A robot's upper arm is a Ø100 tube welded into a bolted ring. The ring's screws and weld need a smooth cover, in two equal halves because the tube is already in place. Design the half; we need 1,200 a year.

Measure z from the housing face under the ring. The housing's end there is Ø154. The ring's flange is Ø148.6 and 8 mm thick. Its sleeve is Ø112 up to z = 26, and the weld reaches z = 30 beside the tube. Screw heads stand up to z = 14 and out to radius 68 mm. The flange's edge has M2 threads at z = 4.5, 3.7° from each end of the half.

It carries no joint load, only hands and cleaning cloths. Keep it below z = 45.

This is a light cover with a visible surface, so I mould it in PC-ABS with a wall of about 2.4 mm, which thins to 2.1 mm at the foot. It starts 0.4 mm above the housing face and is 34 mm high.

A nearly straight band, 11 mm high, continues the housing's Ø154. A cone then falls to Ø113 at the top, where a lip closes in to Ø101 and leaves 0.5 mm round the tube. The cone clears the screw heads by about 2.5 mm and the sleeve's corner by about 3.5 mm.

The two bends have 4 mm radii outside and 1.5 mm inside, so the wall stays even there and the bends are smooth to the hand. Hands and cloths also cross the gap between the halves, where square edges would catch them, so the end faces' outer edges have a 0.5 mm radius from the foot up to the tube. The band leans slightly and the end faces by 0.6° for draft. Between two halves this leaves 0.8 mm at the foot and about 1.5 mm at the top, and 1 mm more at the gap's rounded mouth.

Two countersunk holes take M2 screws into the flange. They cross the mould's draw, so they are drilled afterwards.

The part in CadQuery (millimetres):

```python
"""Lower collar half. Here z = 0 is its foot, 0.4 mm above the housing face."""

import math
import cadquery as cq

FLAT_HEAD = 2.24  # ISO 10642 head, in thread diameters
TUBE_R = 50
R, BAND, HEIGHT, TOP_R, FLANGE = 77, 11, 34, 56.5, 8
TUBE_PLAY = 0.25
COLLAR_WALL, COLLAR_GAP, COLLAR_SCREW, COLLAR_EDGE_R = 2.5, 0.4, 5, 4
COLLAR_INSIDE_R = COLLAR_EDGE_R - COLLAR_WALL
COLLAR_END_R = 0.5  # where hands cross the gap between two halves


def slope(degrees):
    return math.tan(math.radians(degrees))


def radial(angle, r, z):
    """A place on a round face, facing outward."""
    x, y = math.cos(math.radians(angle)), math.sin(math.radians(angle))
    return cq.Workplane(cq.Plane(origin=(r * x, r * y, z), xDir=(0, 0, -1), normal=(x, y, 0)))


def collar_screw_angles():
    angle = math.degrees(COLLAR_SCREW / R)
    return [angle, 180 - angle]


def collar_profile():
    r, bore, w = R - 0.2, TUBE_R + 2 * TUBE_PLAY, COLLAR_WALL
    return [(R - w + 0.4, 0), (R, 0), (r, BAND), (TOP_R, HEIGHT), (bore, HEIGHT), (bore + 0.1, HEIGHT - w),
            (TOP_R - 1, HEIGHT - w), (r - w, BAND - 0.8)]


def collar_wall():
    """Its two bends are rounded outside and inside."""
    profile = collar_profile()
    wall = cq.Sketch().polygon([*profile, profile[0]])
    for corners, r in ((profile[2:4], COLLAR_EDGE_R), (profile[6:], COLLAR_INSIDE_R)):
        for x, y in corners:
            wall = wall.reset().vertices(cq.selectors.NearestToPointSelector((x, y, 0))).fillet(r)
    return wall.reset()


def collar_blank():
    """Half a collar; its ends lean for draft, and their outer edges are rounded."""
    top = COLLAR_GAP + HEIGHT * slope(0.6)
    ends = (
        cq.Workplane("YZ")
        .polyline([(-1, 0), (COLLAR_GAP, 0), (top, HEIGHT), (-1, HEIGHT)])
        .close()
        .extrude(R + 1, both=True)
    )
    return (
        cq.Workplane("XZ")
        .placeSketch(collar_wall())
        .revolve(180, (0, 0, 0), (0, 1, 0))
        .cut(ends)
        .edges("<X or >X")  # the first and last are the band's; the radius runs on from them over both bends to the tube
        .fillet(COLLAR_END_R)
    )


def make_collar_half():
    thread, sink = 2, 0.2
    half = collar_blank()
    for angle in collar_screw_angles():
        place = radial(angle, R, FLANGE / 2 + 0.5 - COLLAR_GAP)
        half = half.copyWorkplane(place).cskHole(
            thread + 0.2, FLAT_HEAD * thread + 2 * sink, 90, depth=COLLAR_WALL + thread
        )
    return half


result = make_collar_half()
```
